An 800 W vacuum motor stands upright in the foot of a robot vacuum's emptying tower. This part surrounds it, steadies its top and leads its exhaust to the vents.

- Datum: the motor's axis, with z from the floor.
- The motor weighs 0.8 kg. It is 86 mm across from z 85 to 117, and slimmer below, where the air comes out.
- A rubber ring round its top, 1.8 mm thick, must be squeezed by about a seventh between z 110 and 117.
- Two posts with flat tops at z 12 stand at (-34, -41) and (34, 41), each with a hole for a 2.9 mm screw.
- The vents lie toward -45 degrees. The mains wires come in from +y, below z 40.
- Room: 48 mm radius, and 58 mm toward the two posts and toward -x at the foot.
- Warm air and mains parts: flame-retardant material is required.
- 50,000 a year.

A plain tube does all three jobs if it stands on three lugs; the third needs a post that the tower's base doesn't have yet. It is moulded in flame-retardant ABS, with 2 mm walls, and draws off its core upward.

Its top sets the bore. The motor's radius is 43 mm and the ring is 1.8 mm thick, so a bore radius of about 44.55 mm leaves a gap of 1.55 and squeezes the rubber by a seventh. With 0.6 degrees of draft the bore opens to 45.6 mm at the foot, which also helps the tube over the motor. Outside it measures 47.6 mm at the foot and less above, within the 48 mm.

Toward the vents a notch is open from the foot to z 70. It is 53 mm wide below and narrows upward, which gives about 29 cm² for the exhaust. A second notch, 15 mm wide and up to z 42, passes the wires. Both lean by 3.2 degrees, so the mould can shut there.

Three lugs, 2 mm thick, hold the tube's foot. Two sit on the posts, which lie on one line through the axis; on them alone the tube would rock about that line. When the tower is tipped on its side, about half the motor's weight, 4 N, pulls at the ring 100 mm above the lugs. That would twist each of the two by about 2 degrees and move the top by about 3.5 mm, where it has 1.5 mm of room. So a third lug of the same shape has its hole at (-53, 0), 41 mm from the line. It reaches 56.6 mm from the axis, within the 58 mm there.

The third lug takes 4 x 100 / 41, or about 10 N. It bends by about 0.05 mm, and the wall at its root gives about 0.1 mm more; the other two carry the same load between them, about 8 N on the one at (-34, -41), which is nearer, and 2 N on the other, and add about 0.1 mm. That makes about 0.25 mm over 41 mm, or 0.6 mm at the top, within its room. The designer of the tower's base is asked for a third post under this lug, with its top at z 12 and a hole for the same screw.

The model, in CadQuery:

```python
"""Motor shroud."""

import math
import cadquery as cq

DRAFT = 0.6
LEAST_SHUT_OFF = 3.2  # on tall edges
WALL = 2.0
BIG = 2.9  # thread-forming screws, ISO 7049
CLEAR = {BIG: 3.2}
SHROUD_R = 47.0
FAN_Z = 20.0
FAN_TOP = 117.0
SHROUD_SCREWS = [(-34, -41), (34, 41), (-53, 0)]  # the third lies off the others' line, so that the tube can't rock
SHROUD_Z = 12.0


def polar(r, angle, at=(0, 0)):
    return at[0] + r * math.cos(math.radians(angle)), at[1] + r * math.sin(math.radians(angle))


def hull(a, ra, b, rb, z):
    """The outline of a taut band round two circles."""
    way = math.degrees(math.atan2(b[1] - a[1], b[0] - a[0]))
    side = math.degrees(math.acos((ra - rb) / math.dist(a, b)))
    one = [polar(ra, way + t, a) for t in (side, 180, -side)]
    two = [polar(rb, way + t, b) for t in (-side, 0, side)]
    return (
        cq.Workplane("XY", origin=(0, 0, z))
        .moveTo(*one[0])
        .threePointArc(one[1], one[2])
        .lineTo(*two[0])
        .threePointArc(two[1], two[2])
        .close()
    )


def peg(d, z0, z1, draft=DRAFT):
    """A round pin or hole of diameter d at z0, narrowing toward z1."""
    h = z1 - z0
    top = d / 2 - h * math.tan(math.radians(draft))
    return cq.Workplane(obj=cq.Solid.makeCone(d / 2, top, h, cq.Vector(0, 0, z0)))


def shroud_notches():
    """The air outlet and the wires' notch."""
    base = cq.Workplane("XY", origin=(0, 0, SHROUD_Z - 1))
    outlet = (
        base.center(45, 0)
        .rect(30, 53)
        .extrude(70 - (SHROUD_Z - 1), taper=LEAST_SHUT_OFF)
        .rotate((0, 0, 0), (0, 0, 1), -45)
    )
    wires = base.center(0, 45).rect(15, 30).extrude(FAN_Z + 22 - (SHROUD_Z - 1), taper=LEAST_SHUT_OFF)
    return outlet, wires


# leads the motor's air out toward the vents, and centres the rubber ring round its top
low = SHROUD_Z
shroud = peg(2 * SHROUD_R + 1.2, low, FAN_TOP)
for p in SHROUD_SCREWS:
    shroud = shroud.union(hull(p, 3.6, (p[0] * 0.88, p[1] * 0.88), 5, low).extrude(WALL))

shroud = shroud.cut(peg(2 * SHROUD_R - 2.8, low - 0.1, FAN_TOP + 1))
for notch in shroud_notches():
    shroud = shroud.cut(notch)
shroud = shroud.cut(cq.Workplane("XY").pushPoints(SHROUD_SCREWS).circle(CLEAR[BIG] / 2).extrude(25))

result = shroud
```
